Datum: the track reducer's axis, at the face of its mounting flange.

- Holds a 15 kg gearmotor, its axis level, beside a tracked mower's frame. Its centre of mass lies 150 mm inboard.
- Reducer: flange 128 mm across, pilot 80 mm, four M10 threads on a 100 mm circle at 45°. Its shaft is up to 40 mm thick and points outboard.
- The gearmotor must lift out upward once it is drawn back off its pilot.
- Stands on a flat steel plate 148 mm below the axis. The plate runs from 104 mm inboard to 12 mm outboard, and ends 72 mm behind the axis.
- The track's lugs pass 99 mm from the axis.
- Peak load: 215 N m about the axis, and a track pull of 1730 N acting 32 mm outboard.
- Mud and water. 600 a year.

One piece of 8 mm S235 does the job: an upright face with two legs folded back, so it stands by itself for welding. The legs reach 90 mm inboard and are 78 mm high. The reducer's underside is 84 mm above the plate, so they pass below it with 6 mm to spare.

Above the legs the face narrows to 88 mm. In its plane, 215 N m + 1730 N × 70 mm = 336 N m on 10,300 mm³ gives 33 MPa. Across it, the track pull at 32 mm gives 55 N m on 939 mm³, or 59 MPa.

The top is round, with a 70 mm radius, which leaves 29 mm to the track's lugs. The pilot hole is 80.3 mm and opens upward in a 42 mm slot, through which the 40 mm shaft lifts out. The four 11 mm bolt holes are laser-cut in the flat blank, together with the pilot hole. They all lie in the flat face, and the lowest end 29 mm above the folds, so folding doesn't shift them.

The part in CadQuery (millimetres):

```python
"""Reducer mount."""

import cadquery as cq

CLEAR = {3: 3.4, 4: 4.5, 5: 5.5, 6: 6.6, 8: 9, 10: 11, 12: 13.5}  # clearance holes, ISO 273 medium
FRAME_TOP = 290
FENDER_T = 5
DRIVE_Z = 443
MOUNT_T = 8
MOUNT_R = 10
MOUNT_W = 128
MOUNT_TOP_R = 70
MOUNT_LEG = 90
MOUNT_LEG_H = 78
MOUNT_SLOT = 42  # the gearmotor's shaft lifts out through it
REDUCER_PILOT = 80
REDUCER_PCD = 100
MOUNT_FOOT = FRAME_TOP + FENDER_T


def make_reducer_mount():
    """The reducer's flange lies on z = 0, its axis is z, and y is up."""
    foot, flat = MOUNT_FOOT - DRIVE_Z, MOUNT_W / 2 - MOUNT_R - MOUNT_T
    base = cq.Workplane("XY", origin=(0, foot, -MOUNT_LEG))
    hollow = (
        base.box(MOUNT_W - 2 * MOUNT_T, MOUNT_LEG_H, MOUNT_LEG, centered=(True, False, False))
        .edges("|Y and >Z")
        .fillet(MOUNT_R)
    )
    channel = (
        base.box(MOUNT_W, MOUNT_LEG_H, MOUNT_LEG + MOUNT_T, centered=(True, False, False))
        .edges("|Y and >Z")
        .fillet(MOUNT_R + MOUNT_T)
        .cut(hollow)
    )
    plate = (
        cq.Workplane("XY")
        .circle(MOUNT_TOP_R)
        .extrude(MOUNT_T)
        .moveTo(0, foot / 2)
        .rect(2 * flat - 4, -foot)
        .extrude(MOUNT_T)
    )
    opening = (
        cq.Workplane("XY")
        .circle(REDUCER_PILOT / 2 + 0.15)
        .extrude(MOUNT_T)
        .moveTo(0, MOUNT_TOP_R / 2)
        .rect(MOUNT_SLOT, MOUNT_TOP_R)
        .extrude(MOUNT_T)
    )
    holes = (
        cq.Workplane("XY")
        .polarArray(REDUCER_PCD / 2, 45, 360, 4)
        .circle(CLEAR[10] / 2)
        .extrude(MOUNT_T)
    )
    return channel.union(plate).cut(opening).cut(holes)


result = make_reducer_mount()
```
